The front of a drone's camera ball holds three windows and closes the rear shell, 100 a year, in rain at -20 to 55 °C and 25 m/s. From the ball's centre, with y aft and z up, the rear shell ends at y = -56 in a 116 mm bore, 4 mm deep, and takes three 2.9 x 9.5 mm tapping screws from behind, whose 7.6 mm sockets end at y = 48, at (x, z) = (44, -29), (-44, -29) and (0, 52). The panes are 2 mm thick, one of 76 mm at (0, -17) and two of 28 mm at (25, 35) and (-25, 35), before lenses that end at y = -54, and all must turn inside a fork with a radius of 85.5 mm and cheeks at x = 61.5 and -61.5.

Windows, funnels and long posts in one piece point to sintering, so this is PA12, filled and painted. The outside continues a ball of 84 mm radius with flats at 60 mm, which leaves 1.5 mm to the fork.

A 115.6 mm pilot, 3 mm deep, centres it in the bore. Three 7 mm posts reach 104 mm back to the screws, so no screw shows in front. The pilot stands 0.2 mm clear of the bore all round, so a dry seam would let rain in. I therefore seal it with a 1 mm bead of neutral-cure silicone, laid round the foot of the pilot just before the shells are screwed together. The bead's section of 0.79 mm² more than fills the gap's 0.2 x 3 = 0.6 mm², and what comes out of the seam is wiped off. It tears when the ball is opened, and must then be laid anew.

Each pane drops into its seat from outside and is glued to a 2.5 mm ledge. The large one lies 10 mm behind the face, so its opening flares by 14.7° to keep the view clear. On the round ball the small panes would sit some 13 mm deep. I therefore scoop the upper face back to y = -61, which leaves them only 2 mm deep, and keep a narrow raised ring round the large window.

CAD program (build123d, mm):

```python
"""Front ball shell. The bezel. It sits on a pilot in the ball's mouth, and its three posts reach back to the screws."""

import math
from build123d import *

BOND = 0.1
BALL_R = 84
BALL_HALF = 60
BEZEL_D, BEZEL_Y, BEZEL_FACE, BEZEL_RING, BEZEL_FLARE = 123, -56, -71, 3, 14      # its rim, its seam and its front; width of the ring, and the flare of its outside
SCOOP, SCOOP_HALF = ((-72, -17), (-61, 18), (-61, 70)), 52      # y and z of the scoop's floor
BEZEL_PILOT = (116, 3)
BEZEL_POSTS = ((44, -29), (-44, -29), (0, 52))
POST_END = 48
WINDOWS = ((0, -17, 76, -61), (25, 35, 28, -59), (-25, 35, 28, -59))      # zoom camera, thermal camera, rangefinder: x, z, diameter, y of the pane
PANE_T, PANE_LAP = 2, 2.5


def block(x0, x1, y0, y1, z0, z1):
    return Solid.make_box(abs(x1 - x0), abs(y1 - y0), abs(z1 - z0), Plane((min(x0, x1), min(y0, y1), min(z0, z1))))


def rod(d, a, b):
    a, b = Vector(a), Vector(b)
    return Solid.make_cylinder(d / 2, (b - a).length, Plane(a, z_dir=b - a))


def facing(at, way, x_dir=None):
    """A place at a point, its Z along way."""
    return Location(Plane(Vector(*at), x_dir=x_dir, z_dir=Vector(*way)))


def turned(profile):
    """A piece turned about Z from its corners (radius, z)."""
    with BuildPart() as piece:
        with BuildSketch(Plane.XZ):
            Polygon(*profile, align=None)
        revolve(axis=Axis.Z)
    return piece.part


def ball_body(depth):
    with BuildPart() as body:
        Sphere(BALL_R - depth, rotation=(-90, 0, 0))
        add(block(depth - BALL_HALF, BALL_HALF - depth, -100, 100, -100, 100), mode=Mode.INTERSECT)
    return body.part


WINDOW_PLACES = [facing((x, y, z), (0, -1, 0), (0, 0, 1)) for x, z, _, y in WINDOWS]
FLARE = math.tan(math.radians(BEZEL_FLARE))

pilot, end = BEZEL_PILOT[0] / 2 - 0.2, BEZEL_PILOT[1]      # a bead of silicone round the pilot's foot fills the gap to the bore
ring = WINDOWS[0][2] / 2 + BEZEL_RING
with BuildPart() as bezel:
    add(ball_body(0))
    add(rod(BEZEL_D, (0, BEZEL_FACE, 0), (0, BEZEL_Y, 0)), mode=Mode.INTERSECT)
    with Locations(facing((0, BEZEL_Y, 0), (0, 1, 0), (0, 0, 1))):
        add(turned([(0, 0), (pilot, 0), (pilot, end - 0.6), (pilot - 0.6, end), (pilot - 1.8, end), (pilot - 1.8, 1), (0, 1)]))
    with BuildPart(mode=Mode.SUBTRACT):
        with BuildSketch(Plane.YZ):
            Polygon(*SCOOP, (-BALL_R, SCOOP[-1][1]), (-BALL_R, SCOOP[0][1]), align=None)
        extrude(amount=SCOOP_HALF, both=True)
        add(turned([(0, -2), (ring - 2 * FLARE, -2), (ring + 30 * FLARE, 30), (0, 30)]).moved(WINDOW_PLACES[0]), mode=Mode.SUBTRACT)
    for place, (_, _, d, y), face in zip(WINDOW_PLACES, WINDOWS, (BEZEL_FACE, SCOOP[-1][0], SCOOP[-1][0])):
        seat, bore, depth = d / 2 + BOND, d / 2 - PANE_LAP, y - face + 0.5
        add(turned([(0, -9), (bore, -9), (bore, -PANE_T - BOND), (seat, -PANE_T - BOND), (seat, 0.5), (seat + FLARE * depth, depth), (0, depth)]).moved(place), mode=Mode.SUBTRACT)
    add([rod(7, (x, BEZEL_Y, z), (x, POST_END, z)) for x, z in BEZEL_POSTS])
    add([rod(2.3, (x, POST_END - 10, z), (x, POST_END, z)) for x, z in BEZEL_POSTS], mode=Mode.SUBTRACT)

result = bezel.part
```
